This is the structural base of a 39 g indoor racing quadcopter. Motors, circuit boards and canopy are screwed to it. Datum: its centre, nose toward -y.

- Four motors at (±23.33, ±23.33) mm. Each is held by three M1.4 screws from below on a 6.6 mm circle, one pointing outward along the diagonal. The 1 mm shaft's end must be reachable from below.
- Circuit boards: four M2 screws on a 16 x 16 mm square.
- Canopy: three 1.7 mm screws from below at (0, -18.4) and (±14.65, 0.2).
- A closed elastic loop, 8 mm wide, 0.6 mm thick and 30 mm round inside, hangs captive at y = -0.5 and holds a battery 11.5 to 18 mm wide underneath. Where it passes over, its support is to be 9 mm wide.
- Load: 15 N up or down at any motor, body held.
- Mass and sheet price both matter. 10,000 a year.

The 15 N at a motor sets the thickness. An arm is weakest near its root, 4.9 mm wide and 16.9 mm from the motor's axis: 6 x 15 x 16.9 / (4.9 x 1²) = 310 MPa. Glass-epoxy laid with its fibres along the arms bears about 345 MPa, so 1 mm will do, and it is cheaper than carbon sheet.

The plate is drilled and routed, so every inner corner has a radius. It is then tumbled, so that no edge cuts the loop.

A U-shaped slot leaves a tongue 9 mm wide for the loop. The neck is 9.1 mm long for the 8 mm band, and an 11 mm head stops it sliding off. A new loop folds over the head from below.

Screw holes are 1.6, 1.9 and 2.2 mm, each 0.2 mm over its screw. A 2.8 mm hole under each motor lets a tool support the shaft while a propeller is pressed on. The nose has a five-sided window.

CAD program (CadQuery, mm):

```python
"""Frame plate."""

import math
import cadquery as cq

DIAGONAL = 66
ARM = DIAGONAL / 2
ROTORS = {"front left": (-45, 1, 62), "front right": (-135, -1, 66), "rear right": (135, 1, 27), "rear left": (45, -1, 76)}
SCREW_HOLE = 1.6
TAPPER_HOLE = 1.9
STACK_HOLE = 2.2
PLATE_T = 1
MOTOR_PCD, CLIP_HOLE = 6.6, 2.8  # three M1.4 on a 6.6 circle, the 0802 motor's standard face
STACK_PATTERN = 16  # the 16 x 16 M2 standard face of the boards
ARM_OUTLINE = [(7.3, 0, 2), (-1.9, 5.3, 2), (-6.2, 1.9, 4)]
NOSE_OUTLINE = [(0, -21.2, 12), (5.4, -20.2, 2), (7.9, -11.6, 1.5)]
NOSE_WINDOW = [(0, -8.6, 2), (4.1, -12, 2), (3, -15.6, 1.5)]
SIDE_OUTLINE = [(9.9, -6.2, 1.5), (16.9, -2.8, 1.2), (16.9, 3.2, 1.2), (10.2, 6.6, 1.5)]
REAR_OUTLINE = [(9.8, 13.5, 2)]
TONGUE_WIDTH, TONGUE_FROM, TONGUE_TO = 9, -5.5, 5.2  # carries the battery band
TONGUE_HEAD = (11, 1.6)  # keeps the band from sliding off
SLOT_WIDTH, SLOT_END = 14.8, 6.7  # round the tongue; a new band goes in from below, over the head
CANOPY_SCREWS = [(0, -18.4), (14.65, 0.2), (-14.65, 0.2)]


def turned(x, y, degrees):
    c, s = math.cos(math.radians(degrees)), math.sin(math.radians(degrees))
    return x * c - y * s, x * s + y * c


def rounded_polygon(corners):
    """A closed outline from corners (x, y, radius): straight lines and tangent arcs."""
    points, arcs = [cq.Vector(x, y) for x, y, _ in corners], []
    for k, (corner, (_, _, radius)) in enumerate(zip(points, corners)):
        back, on = (points[k - 1] - corner).normalized(), (points[(k + 1) % len(points)] - corner).normalized()
        half = back.getAngle(on) / 2
        reach, crown = radius / math.tan(half), radius / math.sin(half) - radius
        arcs.append((corner + back * reach, corner + (back + on).normalized() * crown, corner + on * reach))
    last = arcs[-1][2]
    outline = cq.Workplane("XY").moveTo(last.x, last.y)
    for start, middle, end in arcs:
        outline = outline.lineTo(start.x, start.y).threePointArc((middle.x, middle.y), (end.x, end.y))
    return outline.close()


def plate_outline():
    def arm(angle):
        edge = [(u, -v, r) for u, v, r in ARM_OUTLINE[:0:-1]] + ARM_OUTLINE
        return [(*turned(ARM + u, v, angle), r) for u, v, r in edge]

    half = NOSE_OUTLINE + arm(-45) + SIDE_OUTLINE + arm(45) + REAR_OUTLINE
    return rounded_polygon(half + [(-x, y, r) for x, y, r in half[:0:-1]])


def plate_cutouts():
    """The slot round the tongue, and the window in the nose."""
    neck, head, shoulder = TONGUE_WIDTH / 2, TONGUE_HEAD[0] / 2, TONGUE_TO - TONGUE_HEAD[1]
    slot = [(SLOT_WIDTH / 2, SLOT_END, 2.8), (SLOT_WIDTH / 2, TONGUE_FROM, 1.5), (neck, TONGUE_FROM, 1), (neck, shoulder, 0.5), (head, shoulder, 0.4), (head, TONGUE_TO, 1.1)]
    return [rounded_polygon(half + [(-x, y, r) for x, y, r in half[::-1] if x]) for half in (slot, NOSE_WINDOW)]


def plate_holes():
    """Places by drill size."""
    arms = [angle for angle, _, _ in ROTORS.values()]
    lobes = [turned(MOTOR_PCD / 2, 0, k * 120) for k in range(3)]
    return {SCREW_HOLE: [turned(ARM + u, v, angle) for angle in arms for u, v in lobes],
            TAPPER_HOLE: CANOPY_SCREWS,
            STACK_HOLE: stack_places(),
            CLIP_HOLE: [turned(ARM, 0, angle) for angle in arms]}


def stack_places():
    return [turned(STACK_PATTERN / 2, STACK_PATTERN / 2, k * 90) for k in range(4)]


plate = plate_outline().extrude(PLATE_T)
for cutout in plate_cutouts():
    plate = plate.cut(cutout.extrude(PLATE_T))
for diameter, places in plate_holes().items():
    plate = plate.faces(">Z").workplane(origin=(0, 0, PLATE_T)).pushPoints(places).hole(diameter)

result = plate
```
